- Keeps dust and film scraps out of a gear row behind a window in a steel beam. It comes off whenever the gears are greased.
- Datum: the window's centre. The window is 350 wide and 94 high, with 20 mm corners.
- The beam's flat outer face has four M4 threads, 9 mm deep, at ±183 across and ±53 up.
- Heads of other screws on that face begin at ±206 across. The beam's edges are 75 below and 73 above the centre.
- The beam travels up and down with it, 35 mm. No load but its own weight and knocks in handling.
- Make 600 a year, two per machine.

Nothing loads this cover, so the cheapest flat part that stays flat will do: 2 mm DC01, laser-cut, with no folds.

It measures 382 x 126 mm and laps the window by 16 mm all round. That gives the screws solid beam behind them and still leaves 15 mm to the neighbouring screw heads. The four 4.5 mm holes sit in the corners, outside the opening.

The corners have a 6 mm radius, because a technician handles the cover at every greasing. Straight from the laser, the edges would be sharp enough to cut a hand, so they are broken by 0.3 mm all round and at the holes, on both faces.

The model, in CadQuery:

```python
"""Beam cover. x runs across and y up; the origin lies 105 mm below the window's centre."""

import cadquery as cq

CLEAR = {3: 3.4, 4: 4.5, 5: 5.5, 6: 6.6, 8: 9}  # ISO 273 medium
SKIN = 2
EDGE_BREAK = 0.3  # on the laser-cut edges, for the hand that lifts the cover off
BEAM_WINDOW, COVER_LAP = (-175, 175, 58, 152), 16  # the wheel-change gears are greased through it
COVER_SCREWS = [(u, v) for u in (-183, 183) for v in (52, 158)]

u0, u1, v0, v1 = BEAM_WINDOW
cover = (
    cq.Workplane("XY", origin=((u0 + u1) / 2, (v0 + v1) / 2, 0))
    .rect(u1 - u0 + 2 * COVER_LAP, v1 - v0 + 2 * COVER_LAP)
    .extrude(SKIN)
    .edges("|Z")
    .fillet(6)
    .faces(">Z")
    .workplane(origin=(0, 0, 0))
    .pushPoints(COVER_SCREWS)
    .hole(CLEAR[4])
    .faces("|Z")
    .edges()
    .chamfer(EDGE_BREAK)
)

result = cover
```
